The driven wheels of a robotic mower need a tread that grips wet grass on a 35% slope.

The wheel is a glass-filled PA6 moulding, 46 mm wide. Measured from its inner face, the rim's radius runs from 93.5 mm at 0 to 93 mm at 43. There it steps down to 87 mm and runs on to the outer face at 46. The tread must stay within the wheel's width, and its rolling radius must be 102 mm, which sets the mower's height.

Each wheel carries about 41 N, with jolts of three times that, and drives with 2.7 N m on the slope and 5 N m at peak. It also crosses paving, and it turns on the spot many times an hour. Expect sun, rain and frost. Two per mower make 40,000 a year.

Grip in wet grass needs edges that reach down to the soil, so the tread carries studs. I mould it in TPE straight over the finished wheel, in a grade that bonds to PA6. That saves fitting a separate tyre, and 5 N m at the rim is only 54 N spread over the whole bond.

The band is 3 to 4 mm thick, with its surface at 97 mm radius. Studs rise 5 mm from it to 102. They taper from about 6 mm at the surface to 3.6 mm at the tip, so they bend little and shed soil.

There are 16 studs in each of two rows, staggered by half a pitch. One meets the ground every 20 mm, which keeps the wheel fairly smooth on paving. The mould parts between the rows, and each stud has draft away from that line.

At the outer face the band fills the rim's step. That lip stops it from moving toward the mower; the other way, the bond holds it.

The part in FreeCAD (millimetres):

```python
"""Tyre."""

import math
import FreeCAD as App
import Part
from FreeCAD import Vector

WHEEL_R, WHEEL_IN, WHEEL_OUT = 102, 174, 220  # radius over the studs; inner and outer face


def slope(height, angle):
    return abs(height) * math.tan(math.radians(angle))


def profile(*points):
    """A half section (r, z), to revolve about z."""
    points = [Vector(r, 0, z) for r, z in points]
    return Part.Face(Part.makePolygon(points + points[:1]))


def outline(points, grow=0.0, z=0.0):
    """A flat wire on an anticlockwise polygon, grown by grow."""
    points = [Vector(x, y, z) for x, y in points]
    ways = [(b - a).normalize() for a, b in zip(points, points[1:] + points[:1])]
    corners = []
    for p, a, b in zip(points, ways[-1:] + ways, ways):
        corners.append(p + Vector(a.y + b.y, -a.x - b.x, 0) * (grow / (1 + a.dot(b))))
    return Part.makePolygon(corners + corners[:1])


def block(points, root, tip, draft):
    """A drafted prism that has its outline at the height root and narrows toward the height tip."""
    return Part.makeLoft([outline(points, 0, root), outline(points, -slope(tip - root, draft), tip)], True, True)


WHEEL_WIDE, FACE_R, RIM_R, TREAD_R = WHEEL_OUT - WHEEL_IN, 87, 93, 97
RIM_FOOT, RIM_LIP = RIM_R + 0.5, WHEEL_WIDE - 3
RIM_OUTLINE = [(RIM_FOOT, 0), (RIM_R, RIM_LIP), (FACE_R, RIM_LIP), (FACE_R - 0.1, WHEEL_WIDE)]  # where the tyre lies on the wheel
STUDS = 16

face, middle = WHEEL_WIDE, WHEEL_WIDE / 2
stud = [(TREAD_R - 1.5, -3.2), (WHEEL_R - 0.05, -1.8), (WHEEL_R - 0.05, 1.8), (TREAD_R - 1.5, 3.2)]
tyre = profile(
    (TREAD_R - 0.4, 0), (TREAD_R, middle), (TREAD_R - 0.4, face - 1), (TREAD_R - 1.4, face), *RIM_OUTLINE[::-1]
).revolve(Vector(0, 0, 0), Vector(0, 0, 1), 360)
studs = [
    block(stud, middle, (1.5, face - 1.5)[k % 2], draft=0.7).rotated(Vector(0, 0, 0), Vector(0, 0, 1), k * 180 / STUDS)
    for k in range(2 * STUDS)
]

result = tyre.fuse(studs)
Part.show(result)
```
